Design the shaft that joins a gear to a wiping disc in a window cleaning robot. Heights are from the glass.

- Disc hub: z 8.3 to 15, an 8.12 mm bore with two flats 5.62 mm apart; an M3 x 6 screw and washer hold it from the glass side.
- Bearings: 8 x 16 x 5 mm at z 16.5 to 21.5, and 5 x 11 x 5 mm at z 33.7 to 38.7. Their inner rings measure 10.6 and 6.9 mm outside.
- Gear: z 22.5 to 30.5, the same bore as the hub. It mustn't wander along the shaft.
- Torque: 2.7 N m at stall, both ways.
- Suction presses the body on the disc with 30 N; pulling a pad off draws the shaft toward the glass with 60 N.
- A cover closes the top at z 39.
- Damp air, with cleaning water near by. We need 100,000 a year.

Water and damp air call for stainless steel, and 303 cuts freely. The shaft is turned in one chucking and milled flat, and both bearing seats are ground last, to 8.006 and 5.006 mm, for a light press.

A 10 mm collar between the lower bearing and the gear does two jobs: the gear stands on it, and it passes the 60 N pull to the bearing. A 6 mm step at z 33.7 meets the upper bearing's inner ring. That bearing stands 0.3 mm short of the cover, so the lower bearing's press carries the 30 N push from the body, and the step takes it only should the press slip. A clip in a groove at z 30.65 keeps the gear down.

Flats 5.5 mm apart carry the torque. The lower pair ends at z 15, which makes a step for the screw to clamp the hub against. The weakest section in the torque's path is there, round the M3 hole. Counting only a 5.5 mm circle with a 3 mm hole, it sees about 90 MPa in shear at stall.

The part in build123d (millimetres):

```python
"""Output shaft."""

from math import radians, tan
from build123d import *

SPUR_FACE = 8
GEAR_Z = 22.5
SEAT_PRESS = 0.006
END_PLAY = 0.3
CASE_TOP = 39
MAIN_BEARING, MAIN_BEARING_Z = (8, 16, 5), 16.5  # 688
TOP_BEARING, TOP_BEARING_Z = (5, 11, 5), CASE_TOP - 5 - END_PLAY  # 685
SHAFT_D, SHAFT_FLATS, COLLAR_D, SHAFT_Z, SHAFT_TOP, SHAFT_TAP, SHAFT_CHAMFER = 8, 5.5, 10, 8.5, 38.5, 6.5, 0.4
SHAFT_STEPS = [(MAIN_BEARING[0] + SEAT_PRESS, MAIN_BEARING_Z + MAIN_BEARING[2]), (COLLAR_D, GEAR_Z), (SHAFT_D, TOP_BEARING_Z - 0.8),
               (6, TOP_BEARING_Z), (TOP_BEARING[0] + SEAT_PRESS, SHAFT_TOP)]  # diameter and end of each step
CLIP, CLIP_GROOVE, CLIP_Z = (5, 11, 0.7), 0.75, GEAR_Z + SPUR_FACE + 0.15  # DIN 6799
HUB_TOP = 15
SHAFT_FLAT_SPANS = [(SHAFT_Z, HUB_TOP), (GEAR_Z, TOP_BEARING_Z)]
UP = (Align.CENTER, Align.CENTER, Align.MIN)


def slope(angle):
    return tan(radians(angle))


def peg(at, d, z0, z1, draft=0.5):
    """A round boss or core pin, d across at z0, narrowing toward z1."""
    axis, length = Plane((*at, z0), x_dir=(1, 0, 0), z_dir=(0, 0, z1 - z0)), abs(z1 - z0)
    return Solid.make_cone(d / 2, d / 2 - length * slope(draft), length, axis) if draft else Solid.make_cylinder(d / 2, length, axis)


def profile(*points):
    """A section (r, z) to revolve; a third number rounds that corner."""
    with BuildSketch() as section:
        Polygon(*(p[:2] for p in points), align=None)
        for r, z, radius in (p for p in points if len(p) == 3):
            fillet(section.vertices().sort_by_distance((r, z, 0))[0], radius)
    return Plane.XZ * section.sketch


def turned(*points):
    return Solid.revolve(profile(*points).face(), 360, Axis.Z)


def sleeve(bore, outside, length, edge=0.0):
    with BuildPart() as ring:
        with BuildSketch():
            Circle(outside / 2)
            Circle(bore / 2, mode=Mode.SUBTRACT)
        extrude(amount=length)
        if edge:
            chamfer(ring.edges().filter_by(GeomType.CIRCLE), edge)
    return ring.part


with BuildPart() as shaft:
    for (d, z1), z0 in zip(SHAFT_STEPS, [SHAFT_Z] + [z for _, z in SHAFT_STEPS]):
        add(peg((0, 0), d, z0, z1, 0))
    rims = shaft.edges().filter_by(GeomType.CIRCLE).sort_by(Axis.Z)
    chamfer([rims[0], rims[-1]], SHAFT_CHAMFER)
    for z0, z1 in SHAFT_FLAT_SPANS:
        with Locations(*((0, k * (SHAFT_FLATS / 2 + 2), z0) for k in (1, -1))):
            Box(12, 4, z1 - z0, align=UP, mode=Mode.SUBTRACT)
    add(Pos(0, 0, CLIP_Z) * sleeve(CLIP[0], COLLAR_D, CLIP_GROOVE), mode=Mode.SUBTRACT)
    # M3 for the disc hub's screw
    add(Pos(0, 0, SHAFT_Z) * turned((0, 0), (1.5, 0), (1.5, SHAFT_TAP), (1.25, SHAFT_TAP),
                                    (1.25, SHAFT_TAP + 2), (0, SHAFT_TAP + 2.75)), mode=Mode.SUBTRACT)

result = shaft.part
```
